This is the long top member on one side of a welded machine table, under a travelling carriage's guide rail. It fits between two corner legs, 88.9 mm square, whose inner faces are 3,522.2 mm apart. Measured from its left end, two more legs of that size meet its underside, centred at 1,135.6 and 2,386.7 mm. On top lies a welded steel pad, 50.8 mm wide, 9.5 mm thick and 3,440 mm long, centred on the member. The pad is tapped M6 right through at 57 places, 60 mm apart and centred on the length, after it is welded on, so the tap needs room below. One end of a portal puts up to 1.2 kN between two legs. The table stands indoors in foam crumbs. We need 60 a year.

The member must match the legs' faces for welding and stay stiff over the widest clear span, 1,162 mm between the two inner legs. I take square tube of 88.9 x 3.175 mm in S235, which welds flush to legs of the same size, and saw it to 3,522.2 mm.

With a second moment of about 1.27 million mm⁴, 1.2 kN at mid-span bends it by 1,200 x 1,162³/(48 x 210,000 x 1,270,000) = 0.15 mm. That leaves out the help of the welded pad.

The top wall gets 57 holes of 9 mm at 60 mm pitch, in line with the pad's threads. An M6 tap can run out through them without cutting the tube. They pass through that wall only; the bottom wall stays whole. The tube is painted with the finished table.

CAD program (build123d, mm):

```python
"""Upper beam. z runs along it from its left end; its top faces +x."""

from build123d import *

EX = Vector(1, 0, 0)
CUT = Mode.SUBTRACT
CLEAR = {3: 3.4, 4: 4.5, 5: 5.5, 6: 6.6, 8: 9, 10: 11, 12: 13.5}
TABLE_L = 3700
TUBE, TUBE_R = 88.9, 8
TUBE_WALL = 3.175
RAIL_PITCH = 60
RAIL_HOLES = [(RAIL_PITCH * k, 0) for k in range(-28, 29)]


def tube_section(size, wall, r, plane=Plane.XY):
    with BuildSketch(plane) as section:
        RectangleRounded(size, size, r)
        RectangleRounded(size - 2 * wall, size - 2 * wall, r - wall, mode=CUT)
    return section.sketch


with BuildPart() as beam:
    extrude(tube_section(TUBE, TUBE_WALL, TUBE_R), TABLE_L - 2 * TUBE)
    with Locations(*[Plane((TUBE / 2, 0, TABLE_L / 2 - TUBE + x), z_dir=EX) for x, _ in RAIL_HOLES]):
        Hole(CLEAR[8] / 2, 2 * TUBE_WALL)  # room for the tap under the rail pad

result = beam.part
```
